A carbon propeller on a drone is clamped to its motor by two M3 button-head screws. This piece lies between the screw heads and the propeller's hub.

From the rotor's axis:
- the hub's upper face is about 20 mm across
- the screws stand 6 mm to each side; their heads are 5.7 mm across
- the motor's 4 mm shaft stands 2 mm out of the hub and should centre the piece

The rotor turns at up to 6,500 rpm, lifts 21.5 N and takes 0.5 N m at its peak. The heads must not dig into the carbon, and the piece must not upset the balance. Crews take it off whenever they change a propeller. 600 a year.

The loads are small: 0.5 N m is 42 N at each screw, even without friction. Pressure and centring decide the shape.

I turn a disc 20 mm across and 2 mm thick from 6061. It covers the whole hub, so the screws press on about 280 mm² instead of the 17 mm² under each bare head. Its thickness matches the shaft's 2 mm, so the shaft ends flush with the top.

The bore is reamed to 4.03 mm. On a 4 mm shaft the disc can sit only 0.015 mm off centre, which matters at 6,500 rpm. The 3.2 mm screw holes are looser, so that they don't fight the shaft over the centre.

The upper rim has a 0.6 mm chamfer. The flat inside it reaches a radius of 9.4 mm, and the heads reach 8.85 mm, so they bear fully.

The model, in build123d:

```python
"""Prop cap."""

import math
from build123d import *

lead_in = 0.3
pilot_hole = 4.03
prop_bolt_pitch = 12  # standard propeller seat: 4 mm pilot, two M3 at 12 mm
prop_hub_d = 20
cap_t = 2
cap_edge = 0.6
tube_hole = 3.2


def turned(point, angle):
    c, s = math.cos(math.radians(angle)), math.sin(math.radians(angle))
    return (point[0] * c - point[1] * s, point[0] * s + point[1] * c)


def circle_of(r, count, start=0):
    return [turned((r, 0), start + 360 / count * k) for k in range(count)]


prop_holes = circle_of(prop_bolt_pitch / 2, 2)


def spun(profile):
    """A turned body from its (radius, z) outline."""
    with BuildPart() as part:
        with BuildSketch(Plane.XZ):
            Polygon(*profile, align=None)
        revolve(axis=Axis.Z)
    return part.part


d = prop_hub_d
h = cap_t
edge = cap_edge

r, bore, c = d / 2, pilot_hole / 2, lead_in
with BuildPart() as part:
    add(spun([(bore, 0), (r, 0), (r, h - edge), (r - edge, h), (bore + c, h), (bore, h - c)]))
    with Locations(*prop_holes):
        Cylinder(tube_hole / 2, 3 * h, mode=Mode.SUBTRACT)

result = part.part
```
